To change a tail rotor's pitch, a lever that stands still must push a sleeve that spins at 8,400 rpm. This part is the non-spinning link between them. Datum: the sleeve's axis.

- The sleeve is 6 mm in diameter, with 6 mm of length free between its 7.4 mm flange and a 7.6 mm collar.
- Two ball bearings of 6 x 10 x 2.5 run in that length, one against each end.
- The lever holds a 4.8 mm ball whose centre lies 16 mm below the axis, midway between the bearings' outer faces. The ball's seat is 4 mm above its centre, and its M2 stud is 4.5 mm long.
- The ball is pushed along the axis with 25 N, either way, over 5.6 mm each side of the middle.
- Weather: dry, with some exhaust oil. Two a year are needed.

The push comes from both directions, so the ring must hold both bearings against a shoulder. Two bearings take 5 of the 6 mm, and the last millimetre becomes a web between them. The web's bore is 8.8 mm: it reaches the outer rings and stays clear of the inner ones, which spin.

The push acts 16 mm off the axis and tips the ring with 25 × 16 = 400 N mm. The bearings' centres are 3.5 mm apart, so each carries about 115 N, which is why they are set as far apart as the space allows.

I profile the ring from 6061 plate, 6 mm thick and 14 mm across, which leaves 2 mm round the seats. It tapers down to a flat foot 12 mm below the axis, where the ball sits. The M2 hole there is 5.6 mm deep and stops 1.4 mm short of the bearing seats.

The part in CadQuery (millimetres):

```python
"""Slider ring."""

import math
import cadquery as cq

SEAT = 0.01
BALL_UP = 4
TAIL_RING_R = 16
SLIDER_WEB = 1
SIDES = (-1, 1)

half, foot = SLIDER_WEB / 2 + 2.5, BALL_UP - TAIL_RING_R

# A lever's outline: two circles and their tangents, cut flat at the foot.
lean = math.acos((14 - 5) / 2 / -foot)
tangent_x, tangent_z = 7 * math.sin(lean), -7 * math.cos(lean)
foot_x = 5 / 2 / math.sin(lean)

ring = (
    cq.Workplane("XZ")
    .moveTo(-foot_x, foot)
    .lineTo(foot_x, foot)
    .lineTo(tangent_x, tangent_z)
    .threePointArc((0, 7), (-tangent_x, tangent_z))
    .close()
    .extrude(half, both=True)
)

ring = ring.cut(cq.Workplane("XZ").circle(8.8 / 2).extrude(half, both=True))
for s in SIDES:
    ring = ring.cut(
        cq.Workplane("XZ", origin=(0, s * half, 0)).circle((10 - SEAT) / 2).extrude(s * 2.5)
    )
ring = ring.cut(cq.Workplane("XY", origin=(0, 0, foot)).circle(2 / 2).extrude(5.6))

result = ring
```
